A 120 mm cooling fan draws air through the front of a vacuum pump. Please design the guard in front of it, which is also the face that users see.

The datum is the front of a flat baffle on the fan, on the fan's axis. All distances run forward from there.

- **Fan:** its front is 1 mm behind the datum; its hub is 42 mm across.
- **Cowl bosses:** four, 7.5 mm wide, on a 105 mm square, with faces at 2 mm. Screws of 3.5 mm come from the fan into them and clamp the guard against the baffle.
- **Cowl mouth:** a round bore, 139.6 mm at 10 mm forward, narrowing to 138.6 mm at its edge, 30.5 mm forward.
- **Second air path:** 24 cowl slots, each 20 × 4 mm, feed the space outside the guard, between the baffle and 10 mm forward. This air must reach the fan too.

No opening in front may pass a 12 mm finger. The pump runs continuously indoors at 5 to 40 °C. We build 3,000 a year.

Air has to pass freely from two sides while fingers stay out. I mould the guard in one piece from flame-retardant PC-ABS, since it sits on an electric fan, and paint it silver.

An outer ring, 139 mm across at the back and 138 at the front, fits the cowl's mouth with about 0.3 mm to spare at its edge. Four ears, 2 mm thick, fill the space between bosses and baffle. Between the ears, the ring has four windows 70 mm wide and 7 mm high. They open about 1,940 mm², slightly more than the slots' 24 × 77 = 1,840 mm². The air passes both in turn, so the windows cost about 0.9 times the slots' pressure loss again, and that path carries roughly a quarter less than the slots alone would pass. It stays open to the fan.

Twenty curved vanes run from a 40 mm hub, which lies in front of the fan's own hub. Near the rim the vanes stand about 15 mm apart, which would pass a finger. Two rings behind them, at 45 and 56 mm radius, cut the outer gaps to under 10 mm. The hub is hollow, with a 2.5 mm wall. The windows open to the back, so the mould needs no slides.

The model, in build123d:

```python
"""Grille."""

from math import radians, tan
from build123d import *

EAR_H = 2
GUARD_RS = (45, 56)
WINDOW_W = 70
WINDOW_H = 7
FAN_SCREWS = [(x, y) for x in (-52.5, 52.5) for y in (-52.5, 52.5)]  # 120 mm fan
GRILLE_R, GRILLE_H, GRILLE_HUB_R, VANES, VANE_H, VANE_T = 69, 32, 20, 20, 16, 1.9


def spin(outline, mode=Mode.ADD, plane=Plane.XZ, axis=Axis.Z, arc=360):
    """Revolves (r, z) about z."""
    with BuildSketch(plane) as section:
        Polygon(*outline, align=None)
    revolve(section.sketch, axis, arc, mode=mode)


def posts(plane, places, d, height, taper=0, mode=Mode.ADD):
    """Round bosses that rise from the plane."""
    with Locations(*[plane * Pos(*at) for at in places]):
        low = (Align.CENTER, Align.CENTER, Align.MIN)
        if taper:
            Cone(d / 2, d / 2 - height * tan(radians(taper)), height, align=low, mode=mode)
        else:
            Cylinder(d / 2, height, align=low, mode=mode)


def holes(plane, places, d, depth):
    """Holes sunk into the face that the plane lies on."""
    posts(plane.offset(-depth), places, d, depth, mode=Mode.SUBTRACT)


def drafted(sketch, height, taper, mode=Mode.ADD):
    """Extrudes a sketch with walls that lean in."""
    for face in sketch.faces():
        with BuildPart() as prism:
            extrude(face, height)
            if taper:
                draft(prism.faces().filter_by(Plane(face), reverse=True), Plane(face), taper)
        add(prism.part, mode=mode)


def pad(plane, at, size, radius, height, taper=0, mode=Mode.ADD):
    """A block with round corners that rises from the plane."""
    with BuildSketch(plane) as outline, Locations(at):
        RectangleRounded(*size, radius)
    drafted(outline.sketch, height, taper, mode)


def top(z):
    return Plane.XY.offset(z)


root, hub = GRILLE_H - VANE_H, GRILLE_HUB_R
with BuildPart() as part:
    with BuildSketch():  # ears in front of the fan's corners
        for x, y in FAN_SCREWS:
            SlotCenterPoint((0.9 * x, 0.9 * y), (x, y), 11)
        Circle(GRILLE_R - 1, mode=Mode.SUBTRACT)
    extrude(amount=EAR_H)
    holes(top(EAR_H), FAN_SCREWS, 4, EAR_H)
    spin([(GRILLE_R - 2.2, 0), (GRILLE_R + 0.5, 0), (GRILLE_R, GRILLE_H), (GRILLE_R - 2.2, GRILLE_H), (GRILLE_R - 2.5, root)])
    for angle in (0, 90):  # windows join the cowl's vent slots to the fan's intake
        pad(Plane.XY.rotated((0, 0, angle)), (0, 0), (3 * GRILLE_R, WINDOW_W), 2, WINDOW_H, 5, Mode.SUBTRACT)
    for r in GUARD_RS:  # rings behind the vanes keep fingers from the fan
        spin([(r - 0.9, root), (r + 0.9, root), (r + 0.8, root + 3), (r - 0.8, root + 3)])
    with BuildPart(mode=Mode.PRIVATE) as vane:
        with BuildSketch(top(root)) as curve:
            SlotArc(Edge.make_three_point_arc((hub - 2, 0), (46, -2), (66, -15.5)), VANE_T)
        drafted(curve.sketch, VANE_H - 0.5, 0.8)
    with PolarLocations(0, VANES):
        add(vane.part)
    spin([(0, root), (hub + 0.3, root), (hub, GRILLE_H), (hub - 1, GRILLE_H + 1), (0, GRILLE_H + 1)])
    posts(top(root), [(0, 0)], 2 * hub - 4.4, VANE_H - 1.5, 1, Mode.SUBTRACT)

result = part.part
```
